The lid of a small drone's body: it closes the electronics bay and carries the battery. Origin at the midpoint of its four standoffs, X toward the tail.

The standoffs, 5 mm across with M3 threads, are at X ±42.5, Y ±9.5. The same screws hold a camera mount at the front and an antenna mount at the rear, both on the upper face. From below, two upright camera plates enter at X −55.5, Y ±10.35. Each is 1.5 mm thick with a square-edged tab 4.66 mm long and 1.9 mm high, and may arrive up to 0.4 mm off. They should grip lightly, so that the lid lifts off by hand.

The battery weighs 110 g, and its lead must drop into the bay at the tail, on the centreline. Propeller guards stand beside the lid from Y ±13 outward. Somebody will press on the middle with 50 N. Keep it light. Carbon laminate cannot be cut here.

The guards allow 26 mm of width, and I use 25.5 mm, which leaves 1.65 mm outside the standoff holes. The sheet is 2 mm phenolic laminate, drilled and routed with the underside up, because that face needs the chamfers.

The camera plates' tabs go into round-ended slots of 5.4 by 1.7 mm, where their square edges press in by 0.04 mm. A 0.4 mm chamfer at each mouth catches a tab that arrives off line. At the tail, a V-shaped notch 14 mm wide at its mouth lets the battery lead down, with rounded corners to spare the insulation.

A lattice of windows between the standoffs saves mass, and the 50 N push sets how far it can go. Over the 85 mm span the moment is 50 × 85 / 4 = 1,063 N mm. The middle keeps 18.5 mm of net width, which gives 86 MPa. Phenolic sheet breaks at roughly 100 MPa, so this is the plate's weak spot and needs a test. The battery itself is only 1.1 N.

The part in CadQuery (millimetres):

```python
"""Top plate. Lies upside down: the face with the slots' lead-ins goes toward the camera plates."""

import cadquery as cq

BAR_PITCH = 85               # between the standoffs, along X
POST_TRACK = 19              # between the standoffs, along Y
M3_CLEAR = 3.2
PLATE_T = 2
CHEEK_T = 1.5
PLATE_W = 25.5
NOSE_X, TAIL_X = -60, 47.5
TAIL_R = 3
FORK_ROOT_X = -46.5
FORK_ROOT_W, FORK_MOUTH_W = 12, 15.5
FORK_R = 2
TAB_X = -55.5
TAB_SLOT_L, TAB_SLOT_W = 5.4, 1.7
SLOT_LEAD = 0.4              # at the mouth where the tab enters
LATTICE_X = 12.6
LATTICE_PITCH = 23.8
DIAMOND_L, DIAMOND_W, DIAMOND_R = 10.8, 9.4, 1.5
TRIANGLE_L, TRIANGLE_W = 5.2, 9.6
SIDE_WINDOW_IN, SIDE_WINDOW_OUT = 4, 7.5
SIDE_WINDOW_SHORT, SIDE_WINDOW_LONG = 6, 14.6
SIDE_WINDOW_R = 3
WINDOW_R = 0.9
SQUARE_X, SQUARE_L = -25.8, 9
TIE_SLOT_X = -16.5
LEAD_NOTCH_X, LEAD_NOTCH_W, LEAD_NOTCH_R = 38.8, 14, 5    # apex, mouth and radius of the battery lead's notch
LEAD_MOUTH_R = 2.5
CAMERA_GAP = 19.2            # 19 mm micro camera
CHEEK_X = (CAMERA_GAP + CHEEK_T) / 2
SIDES = (1, -1)


def both_sides(*points):
    """Points and their mirror images across the X axis."""
    return [(x, side * y) for x, y in points for side in SIDES]


def outline(*points):
    """A polygon that is symmetric about the X axis, from the corners of its upper half."""
    return [*points, *((x, -y) for x, y in reversed(points) if y)]


def plate_blank():
    """The plate's strip, with the camera fork, the lead's notch, the tab slots and the standoff holes."""
    return (
        cq.Workplane("XY")
        .polyline(outline(
            (LEAD_NOTCH_X, 0), (TAIL_X, LEAD_NOTCH_W / 2), (TAIL_X, PLATE_W / 2),
            (NOSE_X, PLATE_W / 2), (NOSE_X, FORK_MOUTH_W / 2), (FORK_ROOT_X, FORK_ROOT_W / 2),
        ))
        .close()
        .extrude(PLATE_T)
        .edges("|Z").filter(lambda e: e.Center().x < 0).fillet(FORK_R)
        .edges("|Z").filter(lambda e: abs(e.Center().y) < 0.1).fillet(LEAD_NOTCH_R)
        .edges("|Z and >X").edges("<Y or >Y").fillet(TAIL_R)
        .edges("|Z and >X").filter(lambda e: abs(e.Center().y) < LEAD_NOTCH_W / 2 + 0.1).fillet(LEAD_MOUTH_R)
        .pushPoints(both_sides((TAB_X, CHEEK_X)))
        .slot2D(TAB_SLOT_L, TAB_SLOT_W)
        .cutBlind(PLATE_T)
        .rarray(BAR_PITCH, POST_TRACK, 2, 2)
        .circle(M3_CLEAR / 2)
        .cutBlind(PLATE_T)
    )


def at_slot_mouth(edge):
    """Whether an edge belongs to one of the two slots that take the camera plates' tabs."""
    center = edge.Center()
    return abs(center.x - TAB_X) < TAB_SLOT_L / 2 + 0.1 and abs(abs(center.y) - CHEEK_X) < TAB_SLOT_W / 2 + 0.1


diamond = (
    cq.Workplane("XY")
    .polyline(outline((DIAMOND_L / 2, 0), (0, DIAMOND_W / 2), (-DIAMOND_L / 2, 0)))
    .close()
    .extrude(PLATE_T)
    .edges("|Z").fillet(DIAMOND_R)
)
triangle = (
    cq.Workplane("XY")
    .polyline(outline((LATTICE_PITCH, TRIANGLE_W / 2), (LATTICE_PITCH - TRIANGLE_L, 0)))
    .close()
    .extrude(PLATE_T)
    .edges("|Z").fillet(WINDOW_R)
)
side_window = (
    cq.Workplane("XY")
    .polyline([
        (-SIDE_WINDOW_SHORT / 2, SIDE_WINDOW_IN), (SIDE_WINDOW_SHORT / 2, SIDE_WINDOW_IN),
        (SIDE_WINDOW_LONG / 2, SIDE_WINDOW_OUT), (-SIDE_WINDOW_LONG / 2, SIDE_WINDOW_OUT),
    ])
    .close()
    .extrude(PLATE_T)
    .edges("|Z and >Y").fillet(WINDOW_R)
    .edges("|Z and <Y").fillet(SIDE_WINDOW_R)
)
square = (
    cq.Workplane("XY")
    .center(SQUARE_X, 0)
    .rect(SQUARE_L, SQUARE_L)
    .extrude(PLATE_T)
    .edges("|Z").fillet(WINDOW_R)
)

plate = plate_blank().cut(diamond.translate((LATTICE_X, 0, 0))).cut(square)
for angle in (0, 180):
    for window in (
        triangle,
        side_window.translate((LATTICE_PITCH / 2, 0, 0)),
        side_window.translate((-LATTICE_PITCH / 2, 0, 0)),
    ):
        plate = plate.cut(window.rotate((0, 0, 0), (0, 0, 1), angle).translate((LATTICE_X, 0, 0)))

result = (
    plate
    .pushPoints(both_sides((TIE_SLOT_X, CHEEK_X)))
    .slot2D(TAB_SLOT_L, TAB_SLOT_W)
    .cutBlind(PLATE_T)
    .faces(">Z").edges().filter(at_slot_mouth).chamfer(SLOT_LEAD)
)
```
